Please design one fixed axle that serves three free-running wheels on a bag sealer: two belt idlers and an embossing wheel. That makes 9,000 a year.

Measure forward from the machine's mounting plate. Each carrier has a 10 mm bore with its front face at 22 mm. Two carriers are steel, one is die-cast aluminium 12 mm thick. In the steel ones a 6 mm rod crosses the bore, centred at 9.5 mm, and must stay free. Each wheel turns on one 6201 bearing (12 x 32 x 10 mm), which has to sit from 41 to 51 mm with its inner ring held still. The space in front is open to 71 mm.

The embossing wheel is the worst case: 138 N across the axle at 46 mm. The idlers see about 50 N. Dry room, up to eight hours a day.

One axle for all three places means designing for the embossing wheel's load and the idlers' shallow bore. The crossing rod reaches to 12.5 mm, so I stop the spigot at 14 mm. That leaves 8 mm in the bore. At 10.04 mm diameter it is a press fit and needs no screw from behind.

The load acts 24 mm ahead of the carrier's face: 138 x 24 = 3.3 N m, or 34 MPa in the 10 mm spigot. Free-cutting steel is ample, and it turns quickly from 16 mm bar. Zinc protects it.

A 16 mm collar from 22 to 41 mm seats on the carrier at one end and on the bearing's inner ring at the other. The journal is 12.01 mm, with an undercut so that the ring reaches the shoulder. It ends 0.2 mm short of the bearing's face, so a washer under an M5 screw clamps the ring.

CAD program (build123d, mm):

```python
"""Wheel axle."""

import math
from build123d import *

W_6201 = 10
JOURNAL = 12.01
SHOULDER_D = 16
RELIEF_W = 1.3
RELIEF_DEEP = 0.2
M5 = 5
SEAM_AHEAD = 46
WHEEL_D = 49
END_THREAD = 12
AXLE_AHEAD = 22
IDLER_BEARING = SEAM_AHEAD - W_6201 / 2
AXLE_END = IDLER_BEARING + W_6201
AXLE_SPIGOT = 10.04
AXLE_SPIGOT_L = 8
CUT = Mode.SUBTRACT


def outline(points, plane=Plane.XY):
    """A closed sketch through corners (x, y) or (x, y, radius)."""
    corners = []
    for before, here, after in zip(points[-1:] + points[:-1], points, points[1:] + points[:1]):
        p, r = Vector(*here[:2]), here[2] if len(here) > 2 else 0
        u, v = (Vector(*before[:2]) - p).normalized(), (Vector(*after[:2]) - p).normalized()
        half = math.radians(u.get_angle(v)) / 2
        corners.append([p + u * r / math.tan(half), p + (u + v).normalized() * (r / math.sin(half) - r), p + v * r / math.tan(half)] if r else [p])
    area = sum(a[0] * b[1] - a[1] * b[0] for a, b in zip(points, points[1:] + points[:1]))
    corners = corners if area > 0 else [c[::-1] for c in corners[::-1]]
    with BuildSketch(plane) as sketch:
        with BuildLine():
            for corner, following in zip(corners, corners[1:] + corners[:1]):
                if len(corner) == 3:
                    ThreePointArc(*corner)
                if (corner[-1] - following[0]).length > 1e-6:
                    Line(corner[-1], following[0])
        make_face()
    return sketch.sketch


def turned(profile, mode=Mode.ADD, plane=Plane.XY):
    """Revolves corners (diameter, z) or (diameter, z, radius) about the plane's z."""
    section = outline([(d / 2, *rest) for d, *rest in profile], Plane(plane.origin, plane.x_dir, -plane.y_dir))
    revolve(section, Axis(plane.origin, plane.z_dir), mode=mode)


def stepped(start, steps, edge=0.4):
    """A shaft along z from start: (diameter, end) for each step, with both ends chamfered and a lead-in up to each tighter fit."""
    profile, z = [(0, start), (steps[0][0] - 2 * edge, start)], start + edge
    for (before, _), (d, end), (after, _) in zip(steps[:1] + steps, steps, steps[1:] + steps[-1:]):
        profile += [(d, z + (1 if 0 < d - before < 0.2 else 0)), (d, end - (1 if 0 < d - after < 0.2 else 0))]
        z = end
    turned(profile[:-1] + [(d, z - edge), (d - 2 * edge, z), (0, z)])


def bosses(places, d, start, end, plane=Plane.XY, mode=Mode.ADD):
    with Locations(*[plane.location * Pos(a, b, (start + end) / 2) for a, b in places]):
        Cylinder(d / 2, abs(end - start), mode=mode)


def holes(places, d, start, end, plane=Plane.XY):
    bosses(places, d, start, end, plane, CUT)


def bore(d, start, end):
    holes([(0, 0)], d, start, end)


def groove(d, start, end, outside=WHEEL_D):
    turned([(d, start), (outside, start), (outside, end), (d, end)], CUT)


def relief(d, shoulder, way):
    """The undercut at the foot of a shoulder, on a diameter that runs on toward way."""
    groove(round(d) - 2 * RELIEF_DEEP, shoulder, shoulder + way * RELIEF_W)


end = AXLE_END - 0.2
with BuildPart() as part:
    stepped(AXLE_AHEAD - AXLE_SPIGOT_L, [(AXLE_SPIGOT, AXLE_AHEAD), (SHOULDER_D, IDLER_BEARING), (JOURNAL, end)])
    relief(JOURNAL, IDLER_BEARING, 1)
    bore(M5, end - END_THREAD, end)

result = part.part
```
